At each end of a truck's traverse a roller must meet something solid. There are two rails, so four stops per truck and 1,200 a year.

Each stop is screwed to a steel bar 90 wide and 30 thick. Along the bar, measured from mid-length, the roller's axis must halt at 650. The roller is 80 in diameter and the bar ends at 725. Across the bar, from its rear edge, the roller runs between 46 and 81 mm, and two M10 threads are ready at 27 and 63, both 707.5 from mid-length. The roller's axis is 48 above the bar on the lower rail and 52 below it on the upper, where the stop hangs; use one part for both.

The controller normally slows the head first. If it does not, the drive can push with 7 kN while 1,930 kg arrives at 0.21 m/s. The stops come off whenever the head is removed.

The roller's edge halts at 650 + 40 = 690 and the bar ends at 725, so a block 35 thick fills the space. I saw it from S355 flat bar and drill it; nothing about it calls for more.

It is 60 high, so the roller's side strikes solid metal on both rails, 8 mm below the top at worst. Its length of 70 across the bar covers 34 of the roller's 35 mm.

Two 11 mm holes, 36 apart, run the full height for long M10 screws. At 7 kN and 52 mm up, the block tries to tip about its outer edge, 17.5 from the screws: 7 x 52 / 17.5 = 21 kN, or 10.4 a screw. A class 10.9 M10 clamps with about 35, so the joint stays shut.

A full-speed arrival brings 1,930 x 0.21² / 2 = 43 J. With no buffer here, that blow has to be tested.

CAD program (CadQuery, mm):

```python
"""End stop, drawn about the middle of its foot, which lies 45 from the bar's rear edge and 707.5 from mid-length.

x runs across the bar, y along it and z away from it, which is down on the upper rail.
"""

import cadquery as cq

CLEAR = {3: 3.4, 4: 4.5, 5: 5.5, 6: 6.6, 8: 9, 10: 11, 12: 13.5, 16: 17.5, 20: 22}  # ISO 273 medium
END_STOP = (70, 35, 60)
END_SCREW_XS = (-18, 18)


length, width, height = END_STOP
result = (
    cq.Workplane("XY")
    .rect(length, width)
    .pushPoints([(x, 0) for x in END_SCREW_XS])
    .circle(CLEAR[10] / 2)
    .extrude(height)
)
```
